- Insulates the wire from the steel in one slot of a 24 V armature.
- The slot runs straight through 40 mm of laminations, with a plastic end plate 1.2 mm thick at each end that has the same slot. The liner should also stop the end plates from turning.
- Slot section: floor of 2.12 mm radius, centred 14 mm from the axis; walls spread at 15° each side; flat roof at 19.6 mm, with a mouth 2.2 mm wide along its middle, through which the wires go in.
- A closing strip 0.5 mm thick and 6.2 mm wide slides in under the roof after winding.
- 40 wires of 0.63 mm fill the slot, pulled in under tension.
- Windings reach about 115 °C, and are varnished.
- 600,000 a year.

The stamped edges of the laminations are what would cut the enamel, so the liner must be tough as well as insulating. Polyester film, 0.25 mm thick, does both at 24 V and takes little room from the copper. It is die cut as a plain rectangle and folded hot over a form, so it keeps its U shape while it is pushed in.

It is 42.4 mm long: the 40 mm of steel plus both 1.2 mm end plates. Passing through all three, the twelve liners key the plates to the core.

The outside follows the slot's rounded floor and 15° walls without a sharp fold. The legs end 19.1 mm from the axis, just under the closing strip. The legs stand 6.6 mm apart there, so the strip would still pass between slightly longer ones, with 0.2 mm to spare on each side. Legs 0.5 mm longer would reach the roof and be bent in toward the strip, and shorter ones would leave steel bare beside the top wires.

CAD program (CadQuery, mm):

```python
"""Slot liner."""

from math import cos, radians, sin
import cadquery as cq

SLOTS = 12
LAMINATION = 0.5
LAMINATIONS = 80
STACK = LAMINATION * LAMINATIONS
TOOTH = 3
SLOT_FOOT = 14
SLOT_ROOF = 19.6
SLOT_HALF_ANGLE = 180 / SLOTS
SLOT_R = SLOT_FOOT * sin(radians(SLOT_HALF_ANGLE)) - TOOTH / 2
INSULATOR = 1.2
LINER = 0.25
WEDGE = 0.5
SLOT_LENGTH = STACK + 2 * INSULATOR
LINER_LEG = (SLOT_ROOF - WEDGE - SLOT_FOOT + (SLOT_R - LINER) * sin(radians(SLOT_HALF_ANGLE))) / cos(radians(SLOT_HALF_ANGLE))


def polar(radius, angle):
    return radius * cos(radians(angle)), radius * sin(radians(angle))


x, y = polar(SLOT_R, 90 + SLOT_HALF_ANGLE)
inner_x, inner_y = polar(SLOT_R - LINER, 90 + SLOT_HALF_ANGLE)
run, rise = polar(LINER_LEG, SLOT_HALF_ANGLE)

liner = (
    cq.Workplane("XY", origin=(SLOT_FOOT, 0, 0))
    .moveTo(x + run, y + rise)
    .lineTo(x, y)
    .threePointArc((-SLOT_R, 0), (x, -y))
    .lineTo(x + run, -y - rise)
    .lineTo(inner_x + run, -inner_y - rise)
    .lineTo(inner_x, -inner_y)
    .threePointArc((LINER - SLOT_R, 0), (inner_x, inner_y))
    .lineTo(inner_x + run, inner_y + rise)
    .close()
    .extrude(SLOT_LENGTH)
)

result = liner
```
